- Encloses a suction fan, carries its motor upright, and leads damp exhaust past a circuit board.
- Datum: fan axis, z from the glass.
- Underneath: a flat cover at z 40 with a centring ring 72.7 mm across, to z 42.9. A 2 mm foam ring, 73 to 81 mm across, should be squeezed to 1.4. Holes for 2.9 mm screws at (±18, ±40).
- Motor: shaft down, face at z 59.3, can 35.8 mm, boss 13 x 4.5, two M3 threads at 25 mm pitch, 158 g. A 1 mm rubber ring, 31 to 37.4 mm across, lies under its rim and wants 0.2 mm of squeeze.
- Impeller: 68 mm across, z 43.4 to 54, at 22,000 rpm. Below that, its 25.4 mm neck turns in the cover's 26.6 mm inlet, down to z 38.5.
- Board top at z 55.6; nearly all the exhaust must leave above z 66, inside an 80 mm turret. Two 1.8 mm leads come out toward -y.
- 50,000 needed yearly.

Glass-filled nylon is stiff enough to hold a 158 g motor true over a fast rotor, and it stands the motor's warmth. Moulding makes seat, fan room and chimney one piece.

The outside is 77 mm with 2 mm walls, so the impeller has about 2.4 mm all round. The bore slips over the cover's ring and is centred on the inlet. Four feet stand 1.4 mm below the rim and set the foam's squeeze, however hard the screws are driven.

A 30 mm land, 0.8 mm high, carries the motor's face. The screws clamp on that land, so the rubber ring outside it is squeezed by 0.2 mm.

Air rises through windows between six 6 mm spokes, about 1,780 mm² in all. The wall goes on up as a chimney to z 68, and a slot in its -y side lets the leads out, with a small leak of air. Everything draws along the axis.

CAD program (build123d, mm):

```python
"""Fan housing."""

import math
from build123d import *

WALL = 2  # moulded wall
ROOT = 0.8
DRAFT = 0.7
BOSS = 6
CLEAR = 3.2
COVER_Z = 38
COVER_TOP = COVER_Z + WALL
GASKET = 2
GASKET_SQUEEZE = 0.6
FAN_SCREWS = [(i * 18, j * 40) for i in (1, -1) for j in (1, -1)]
FAN_R, FAN_Z, FAN_TOP, FAN_COLLAR_TOP = 38.5, COVER_TOP + GASKET - GASKET_SQUEEZE, 58.5, 64
FAN_VANES = 6
SEAT = 1
SEAT_SQUEEZE = 0.2
LAND_D, LAND_SINK = 30, 0.6  # the motor's screws clamp it on a broad land, which sets that squeeze
CHIMNEY_Z, CHIMNEY_SLOT, CHIMNEY_SLOT_Z = 68, 2.2, 59  # leads the damp exhaust into the turret, past the board; its slot takes the fan's leads
FAN_MOTOR_Z = FAN_TOP + SEAT - SEAT_SQUEEZE
MOTOR_540 = dict(d=35.8, body=50, cap=7, tabs=6, shaft=3.175, shaft_l=13, boss=13, boss_h=4.5, pitch=25, thread=3)
WASHER_D = 9
CUT = Mode.SUBTRACT


def tan(degrees):
    return math.tan(math.radians(degrees))


def post(d, z0, z1, draft=DRAFT, mode=Mode.ADD):
    """A round boss or cored hole, d across at z0 and narrowing toward z1."""
    radii = (d / 2, d / 2 - abs(z1 - z0) * tan(draft))
    with Locations((0, 0, (z0 + z1) / 2)):
        if draft:
            Cone(*(radii if z1 > z0 else radii[::-1]), abs(z1 - z0), mode=mode)
        else:
            Cylinder(d / 2, abs(z1 - z0), mode=mode)


def pin(d, z0, z1, mode=Mode.ADD):
    """A parallel pin or hole."""
    post(d, z0, z1, 0, mode)


def well(d, z0, z1):
    """A drafted round pocket from its mouth at z0, with a fillet round its floor."""
    r = d / 2
    add(revolve(outline([(0, z0), (r, z0), (r - abs(z1 - z0) * tan(DRAFT), z1, ROOT), (0, z1)]), Axis.Z, mode=Mode.PRIVATE), mode=CUT)


def slab(x0, x1, y0, y1, z0, z1, draft=DRAFT, mode=Mode.ADD):
    """A block or pocket with these sides at z0, narrowing toward z1."""
    e = abs(z1 - z0) * tan(draft)
    rims = [Wire.make_polygon([(x0 + k, y0 + k, z), (x1 - k, y0 + k, z), (x1 - k, y1 - k, z), (x0 + k, y1 - k, z)]) for k, z in ((0, z0), (e, z1))]
    add(Solid.make_loft(rims, ruled=True), mode=mode)


def lead_in(d, z, way, size=0.4):
    """A 45 degree chamfer at the mouth of a hole that runs from z, up (1) or down (-1)."""
    post(d + 2 * size, z, z + way * (size + 0.1), 45, CUT)


def outline(points, plane=Plane.XZ):
    """A face through (u, v) or (u, v, rounding)."""
    with BuildSketch(plane) as face:
        Polygon(*[p[:2] for p in points], align=None)
        for u, v, r in (p for p in points if len(p) > 2 and p[2] > 0):
            fillet(face.vertices().sort_by_distance((u, v, 0))[0], r)
    return face.sketch


collar_r, under = MOTOR_540["d"] / 2 + 1, FAN_TOP - WALL
with BuildPart() as housing:
    post(2 * FAN_R, FAN_Z, CHIMNEY_Z)
    post(2 * (FAN_R - WALL) + 0.2, CHIMNEY_Z, FAN_TOP, mode=CUT)
    slab(-CHIMNEY_SLOT / 2 - 0.1, CHIMNEY_SLOT / 2 + 0.1, -FAN_R - 1, 3 - FAN_R, CHIMNEY_Z, CHIMNEY_SLOT_Z, mode=CUT)
    with BuildSketch(Plane.XY.offset(FAN_Z)):
        for x, y in FAN_SCREWS:
            SlotCenterPoint((0.9 * x, 0.9 * y), (x, y), 7)
    extrude(amount=WALL)
    with Locations(*FAN_SCREWS):  # feet: they set the gasket's squeeze
        post(BOSS, FAN_Z, COVER_TOP)
        pin(CLEAR, COVER_TOP, FAN_Z + WALL, CUT)
    well(2 * (FAN_R - WALL), FAN_Z, under)
    with BuildSketch(Plane.XY.offset(under)):  # windows for the exhaust, between the spokes
        Circle(FAN_R - 4)
        Circle(collar_r + 3, mode=CUT)
        with PolarLocations(FAN_R / 2, FAN_VANES):
            Rectangle(FAN_R, 6, mode=CUT)
    extrude(amount=WALL, mode=CUT)
    post(2 * collar_r + 3, FAN_TOP, FAN_COLLAR_TOP)
    with PolarLocations(0, FAN_VANES):
        slab(collar_r, FAN_R - 1.5, -0.75, 0.75, FAN_TOP, FAN_COLLAR_TOP - 1.5)
    post(2 * collar_r + 0.1, FAN_COLLAR_TOP, FAN_TOP, mode=CUT)
    pin(LAND_D, FAN_TOP, FAN_MOTOR_Z)
    pin(MOTOR_540["boss"] + 0.1, under, FAN_MOTOR_Z, CUT)
    lead_in(MOTOR_540["boss"] + 0.1, FAN_MOTOR_Z, -1)
    with PolarLocations(MOTOR_540["pitch"] / 2, 2):
        pin(3.4, under, FAN_MOTOR_Z, CUT)
        pin(WASHER_D + 0.4, under, under + LAND_SINK, CUT)

result = housing.part
```
